Please design the guide for the sliding gate of a vacuum valve. One stands on each narrow inner wall of the welded stainless body. Distances are from the bore's axis.

The wall is at 120 mm sideways, with 24 mm of flat width. A weld seam with a raised root runs down its middle. The body is open inside from 116 mm below the axis to 369 mm above.

On each side the gate carries two wheels, 13 mm in diameter, whose 4 mm rims lie between 111 and 115 mm; their axles end at 116.7 mm. Two more 13 mm wheels turn at right angles to these and reach out to 117.0 mm. The gate's frame ends at 110.5 mm, its lugs for these wheels at 116.0 mm. The wheels travel from 79 mm below the axis to 296 mm above, and enter from the top at service.

The load is about 100 N, in any attitude. It works in ultra-high vacuum without grease, and no gas or washing liquid may stay trapped behind it. Yearly need: 600.

A single grooved bar guides both sets of wheels. The groove is 13.2 mm wide, so the first wheels run on its flanks with 0.2 mm of play. It is 6.5 mm deep, with its floor at 117.5 mm; the crosswise wheels run there with 0.5 mm to spare, and the axle ends clear it by 0.8 mm.

The bar is milled from sawn 304L, the same steel as the body, so it can be welded in. At 468 mm long it covers the whole travel. At both ends the groove flares by 2 mm a side over 8 mm, to take in the wheels when the gate is lowered.

Six feet, 1 mm high, hold the bar off the wall. They stand in two rows with 10 mm between them, so the seam's root passes untouched. The gap behind the bar rinses and pumps out.

CAD program (FreeCAD, mm):

```python
"""Track, lying on its feet.

z = 0 is the body's wall, 120 mm from the bore's axis, and z rises toward that axis.
x runs along the bar from its middle, which stands 124 mm above the bore's axis.
"""

import FreeCAD as App
import Part
from FreeCAD import Vector

TRACK_W = 20
TRACK_T = 9
TRACK_L = 468
TRACK_SLOT = (13.2, 6.5)
TRACK_FLARE = (8, 2)
TRACK_FOOT, TRACK_GAP = (10, 5), 1  # six feet hold it off the wall and the seam, so the gap rinses and pumps out

end, flank, (run, flare) = TRACK_L / 2, TRACK_SLOT[0] / 2, TRACK_FLARE
track = Part.makeBox(TRACK_L, TRACK_W, TRACK_T - TRACK_GAP, Vector(-end, -TRACK_W / 2, TRACK_GAP))

feet = []
for x in (-end, -TRACK_FOOT[0] / 2, end - TRACK_FOOT[0]):
    for y in (-TRACK_W / 2, TRACK_W / 2 - TRACK_FOOT[1]):
        feet.append(Part.makeBox(*TRACK_FOOT, TRACK_GAP, Vector(x, y, 0)))
track = track.multiFuse(feet).removeSplitter()

# the groove flares to take in the wheels
points = [
    (-end, -flank - flare), (run - end, -flank), (end - run, -flank), (end, -flank - flare),
    (end, flank + flare), (end - run, flank), (run - end, flank), (-end, flank + flare),
]
outline = Part.makePolygon([Vector(x, y, TRACK_T) for x, y in points + points[:1]])
groove = Part.Face(outline).extrude(Vector(0, 0, -TRACK_SLOT[1]))
track = track.cut(groove).removeSplitter()

result = track
Part.show(result)
```
